In the pipe cutter of a threading machine, two of these back up the turning pipe while a cutting wheel presses on it from the other side. Each turns on a fixed, hardened pin of 7.94 mm, in a frame slot 24 mm wide; the two pins are 30 mm apart. Pipe runs from 21.3 to 60.3 mm at 22 rpm, wet with cutting oil and often scaly. With a hard pull on the cutter's handle, each takes up to about 2.5 kN, worst on the smallest pipe. When the cutter swings down over 2 inch pipe, one pin's centre passes only 10.4 mm from the pipe's surface, and the roller must not touch. Two per machine makes 3,000 a year.

The swing past the 2 inch pipe sets the diameter. With 10.4 mm to the pin's centre, an 18 mm roller passes with 1.4 mm to spare, and a 21 mm one would hit.

It turns straight on its pin. At 2.5 kN the pressure is 2,500 / (7.94 × 23.6) = 13 MPa, and even on the largest pipe it makes only about 75 turns a minute, so oil and a hard surface are enough and a needle bearing isn't needed.

Scale and line contact call for a hard skin over a tough core. I use 16MnCr5, turned, case-hardened 0.6 mm deep to 60 HRC, then ground inside and out. The wall is 5 mm, so most of it stays tough.

The bore is 8 mm, for 0.06 mm of play. The length of 23.6 mm leaves 0.4 mm in the slot, and both ends are chamfered 0.5 mm.

The part in CadQuery (millimetres):

```python
"""Roller."""

import cadquery as cq

ROLLER = (18, 24)

# chamfered at both ends
result = (
    cq.Workplane("XY")
    .circle(ROLLER[0] / 2)
    .extrude(ROLLER[1] / 2 - 0.2, both=True)
    .edges("%CIRCLE")
    .chamfer(0.5)
    .faces(">Z")
    .workplane()
    .hole(8)
)
```
